An air cylinder's rod passes through a brake that, when locked, tries to tip it. Two identical guides, one on each side of the brake, keep the rod straight.

- Rod: 11.94 mm, hard chromed and greased, sliding at up to 500 mm/s.
- Seat: 16 mm bore in aluminium, 10 mm deep including any lead-in. Measured from the seat's bottom, the first 2 mm are widened to 16.8 mm.
- The guide enters from the open end and must stay put without a cover or screw.
- Side load: 643 N of braking force acts 27.5 mm off the rod's axis, and the two guides are 69 mm apart between centres.
- Temperature -10 to 60 °C.
- 4000 a year.

The couple puts 643 x 27.5 / 69 = 256 N on each guide. Over 12 x 10 mm that is 2.1 MPa, low enough for plain acetal, which runs well on greased chrome. The bush is turned from bar.

It fills the 10 mm seat. Its outside is 16.08 mm, a 0.08 mm press fit. Since acetal relaxes, a 16.6 mm barb at the leading end springs out into the widened bottom of the seat and keeps the bush there. The barb rises over 1.4 mm, so it can be pushed in, and ends in a square step that resists coming out.

The bore is turned to 12.14 mm. I allow 0.09 mm for closing in when pressed and 0.03 mm more at 60 °C, which leaves about 0.08 mm of play on the rod's diameter. Both ends of the bore are chamfered to lead the rod in.

The model, in build123d:

```python
"""Nose bush 32."""

from math import cos, radians, sqrt, tan
from types import SimpleNamespace
from build123d import *

EDGE = 0.3  # broken edge
LEAD = 0.5  # lead-in of seats and spigots
RUN_PLAY = 0.06  # off a shaft that slides in a bush
BUSH_GRIP = 0.08  # interference of a pressed acetal bush
ROD_BUSH_OVER = 0.14
BARB = 0.3
BARB_L = 1.8
BARB_RAMP = 1.4
PITCH = {2.5: 0.45, 4: 0.7, 5: 0.8, 8: 1.25, 10: 1.5}  # ISO metric coarse
BOSS_L = 16
ROD_SHOULDER = 23  # ahead of the block when retracted
OVERTRAVEL = 1  # the middle of the stroke's tolerance, +2/0
STEP_L = 16
BLOCK_CHAMFER = 2
HEAD_SUNK = 0.4
PORT_L = 11.2
PORT_BREAKOUT = 3.5  # the covers' ports are tapped through
SEAL_LAND = 1.5
SEAL_LIP = 1
GLAND_W = 3
BUSH_WALL, BUSH_L = 2, 10  # the rod's bushes, in the nose and in the rod cover
RELEASE_BUSH_WALL, RELEASE_BUSH_L = 3, 8
STEM_LAND = 0.5
STEM_PLAY = 0.1
SHORT_OF_SQUARE = 0.2
PASSAGE_RISE = 1
FRONT_TILT, REAR_TILT = 4, 3  # locking angles of the brake plates; each has room for 1.3 more
POCKET_PLAY = 0.6
PLATE_GAP = 1
FOOT_GAP = 0.5
RELIEF_R = 4  # run-out of the front plate's set-back foot, where its ring is stressed most
PIN_D = 4
PIN_L = 8
PIN_PLAY = 0.1  # at a fulcrum pin's ends
BED_PLAY = 0.05
LID_INSET = 3
PILOT_L = 2.5
TUBE_WALL = 0.8
PLUG_L = 8.5
COVER_FLAT = 1
AIR_GAP, COVER_WALL = 5, 2  # the air room round the rod, on the diameter, and its end short of the cover's face
CUSHION_PROUD = 1
PISTON_PLAY = 0.4
MAGNET_W = 4
MAGNET_WALL = 5
PISTON_SEAL_DEPTH = 3.5
WEAR_T = 1.5
ROD_SOCKET = 4
STUD_PAST = 2.5  # of the rod beyond the piston nut
BORE32 = SimpleNamespace(
    bore=32, rod=12, thread=10, pitch=1.25, rod_end=23, flats=10, flats_l=5, nut_af=17, nut_h=6,
    width=39, height=55, axis=24.5, brake_l=67, seam=29, flange_t=5, lid_pitch=28, step_r=1, port_at=8,
    screw=4, screw_pitch=(30, 40), counterbore=7.4, body_screw_l=30, flange_screw_l=12,
    cylinder_l=69, cover_d=36, cover_l=16,
    release_d=36, floor=15, travel=2.5, dowels=((15, 26), (-8, -20.5)),
    plate_w=20, foot=11, toe=22.5, relief=1, lean_room=1.3,
    front=SimpleNamespace(t=7.5, land=3.8, fulcrum=27.5), rear=SimpleNamespace(t=5.5, land=2.8, fulcrum=19),
    brake_spring=SimpleNamespace(d=8, wire=1.2, coils=4.5, free=14.5), spring_y=13.5, seat_floor=1.5,
    return_spring=SimpleNamespace(d=6, wire=1, coils=15, free=28.5), return_x=14.5, return_depth=20,
    stud=8, stud_nut=(13, 6.8), spacer=(8.4, 16, 1.6), recess=18, cushion_d=26,
    holding=643, push=402, cushion_joules=0.424,
)
BORE40 = SimpleNamespace(
    bore=40, rod=14, thread=12, pitch=1.5, rod_end=25, flats=12, flats_l=6, nut_af=19, nut_h=7,
    width=50, height=69, axis=29.5, brake_l=74, seam=31, flange_t=6, lid_pitch=39, step_r=4, port_at=7,
    screw=5, screw_pitch=(39, 48), counterbore=9, body_screw_l=35, flange_screw_l=16,
    cylinder_l=73, cover_d=45, cover_l=17,
    release_d=45, floor=16, travel=3.2, dowels=((19.5, 33), (-10, -25.5)),
    plate_w=26, foot=13.5, toe=30, relief=1.2, lean_room=2.2,
    front=SimpleNamespace(t=9.5, land=5, fulcrum=36.5), rear=SimpleNamespace(t=7.5, land=3.7, fulcrum=25.5),
    brake_spring=SimpleNamespace(d=10, wire=1.4, coils=5, free=19), spring_y=17, seat_floor=2,
    return_spring=SimpleNamespace(d=7.5, wire=1.2, coils=16, free=38), return_x=18.2, return_depth=25,
    stud=10, stud_nut=(16, 8.4), spacer=(0, 0, 0), recess=22, cushion_d=32,
    holding=1005, push=628, cushion_joules=0.639,
)
for s in (BORE32, BORE40):
    s.top = s.height - s.axis  # of the bodies, above the rod's axis
    s.rod_d = s.rod - RUN_PLAY
    s.flange_at = s.brake_l - s.flange_t
    s.rear_l = s.flange_at - s.seam
    s.corners = [(i * s.screw_pitch[0] / 2, j * s.screw_pitch[1] / 2) for i, j in ((1, 1), (-1, 1), (-1, -1), (1, -1))]
    s.head_depth = s.screw + HEAD_SUNK
    s.body_tap = s.head_depth + s.body_screw_l - s.seam + 2 * PITCH[s.screw]
    s.flange_tap = s.flange_screw_l - s.flange_t + 2 * PITCH[s.screw]
    s.lid_l, s.lid_w = s.flange_at - STEP_L, s.width - 2 * BLOCK_CHAMFER
    s.lid_screws = [(i * s.lid_pitch / 2, z) for z in (STEP_L + LID_INSET, s.flange_at - LID_INSET) for i in (1, -1)]
    s.bush_d = s.rod + 2 * BUSH_WALL  # also the bore of the release bush
    s.stem_d = s.bush_d - STEM_PLAY
    s.release_bush_d = s.bush_d + 2 * RELEASE_BUSH_WALL
    s.bush_at = s.floor - RELEASE_BUSH_L
    s.gland_at = s.bush_at - GLAND_W
    s.passage_y = s.axis - PORT_L + PASSAGE_RISE
    s.rim_at = s.floor + STEM_LAND
    s.rim_groove_at = s.rim_at + SEAL_LAND
    s.rim_end = s.seam - s.travel  # of the release piston at home; released, it lies on the rear body
    s.push_face = s.rim_end + PIN_D / 2 - SHORT_OF_SQUARE
    s.pocket_w, s.pocket_foot = s.plate_w + POCKET_PLAY, -s.foot - FOOT_GAP
    s.ledge = s.front.t + s.rear.t + PIN_D  # carries the rear fulcrum pin, behind the seam
    s.front_pin_x = s.plate_w / 2 + PIN_PLAY - PIN_L / 2
    s.front_bed, s.rear_bed = (s.front.fulcrum, s.seam + BED_PLAY / 2), (s.rear.fulcrum, s.ledge - BED_PLAY / 2)  # their axes; the pins lie on their floors
    s.relief_y = RELIEF_R - sqrt(s.relief * (2 * RELIEF_R - s.relief))  # of the cutter's flank, whose corner leaves the face level with the rod's axis
    s.front.tilt, s.front.top, s.front.pin_at, s.front.inward = FRONT_TILT, s.top - PLATE_GAP, s.seam, 1
    s.rear.tilt, s.rear.top, s.rear.pin_at, s.rear.inward = REAR_TILT, s.toe + LEAD, s.seam + s.ledge, -1
    for p in (s.front, s.rear):
        slope, stretch = tan(radians(p.tilt)), 1 / cos(radians(p.tilt))
        p.square_at = p.pin_at + p.inward * (PIN_D + p.t) / 2
        p.locked_at = p.pin_at + p.inward * ((PIN_D + p.t) / 2 * stretch - p.fulcrum * slope)
        p.seat_at = p.locked_at + p.inward * ((s.spring_y + s.brake_spring.d / 2) * slope - (p.t / 2 - s.seat_floor) * stretch)
    s.brake_spring.fitted, s.return_spring.fitted = s.rear.seat_at - s.front.seat_at, s.return_depth + s.travel
    s.pilot_depth = BOSS_L - s.flange_t + LEAD
    s.nut_room_l = s.pilot_depth - PILOT_L
    s.tube_d = s.bore + 2 * TUBE_WALL
    s.tube_at = s.brake_l + s.cover_l
    s.cover_flat = s.cover_d / 2 - COVER_FLAT
    s.rod_port_l = s.cover_flat - (s.rod + AIR_GAP) / 2 + PORT_BREAKOUT
    s.head_port_l = s.cover_flat - s.recess / 2 + PORT_BREAKOUT
    s.cover_bush_end = s.cover_l - COVER_WALL + BUSH_L  # in the rod cover, from the tube's end
    s.cover_seal_at = s.cover_bush_end + SEAL_LIP
    s.piston_l = s.cylinder_l - 2 * (s.cover_l + PLUG_L + CUSHION_PROUD) - OVERTRAVEL
    s.half_l = (s.piston_l - MAGNET_W) / 2
    s.piston_d, s.hub_d = s.bore - PISTON_PLAY, s.bore - 2 * MAGNET_WALL
    s.seal_root, s.wear_root = s.bore - 2 * PISTON_SEAL_DEPTH, s.bore - RUN_PLAY - 2 * WEAR_T
    s.stud_l = s.piston_l - ROD_SOCKET + s.spacer[2] + s.stud_nut[1] + STUD_PAST


def unit(tag, size, stroke, x, y, yaw, nut_at):
    """One cylinder: its size and stroke, where it lies, and how far its rod nut stands from the rod's tip."""
    u = SimpleNamespace(tag=tag, s=size, stroke=stroke, travel=stroke + OVERTRAVEL, nut_at=nut_at)
    u.place = Pos(x, y, size.axis) * Rot(0, 0, yaw) * Plane.YZ.location
    u.tube_l = size.cylinder_l + stroke - 2 * size.cover_l
    u.head_at = size.tube_at + u.tube_l
    u.piston_at = size.tube_at + PLUG_L + CUSHION_PROUD + u.travel
    u.tip, u.stud_at = -ROD_SHOULDER - size.rod_end, u.piston_at + ROD_SOCKET
    u.tail = u.stud_at + size.stud_l
    return u


B = unit("B", BORE32, 300, -32, -159, -1, 5)
C = unit("C", BORE32, 150, -6, -358, 14, 8)


def section(points):
    """Half of a round piece, from (diameter, z) corners, to be revolved about Z."""
    with BuildSketch(Plane.XZ, mode=Mode.PRIVATE) as half:
        with BuildLine():
            Polyline([(d / 2, z) for d, z in points], close=True)
        make_face()
    return half.sketch


def bush_profile(seat, length):
    """From the barbed end, which goes in first"""
    outer, barb = seat + BUSH_GRIP, seat + 2 * BARB
    return [(seat - EDGE, 0), (barb, BARB_RAMP), (barb, BARB_L), (outer, BARB_L), (outer, length - EDGE), (outer - 2 * EDGE, length)]


def make_bush(bore, seat, length):
    with BuildPart() as bush:
        revolve(section([(bore, EDGE), (bore + 2 * EDGE, 0), *bush_profile(seat, length), (bore + 2 * EDGE, length), (bore, length - EDGE)]), Axis.Z)
    return bush.part


def make_nose_bush(s):
    """Also the bush of the rod cover."""
    return make_bush(s.rod + ROD_BUSH_OVER, s.bush_d, BUSH_L)


def both(make):
    return {s.bore: make(s) for s in (BORE32, BORE40)}


nose_bush = both(make_nose_bush)

result = [nose_bush[u.s.bore] for u in [B, C]][0]
```
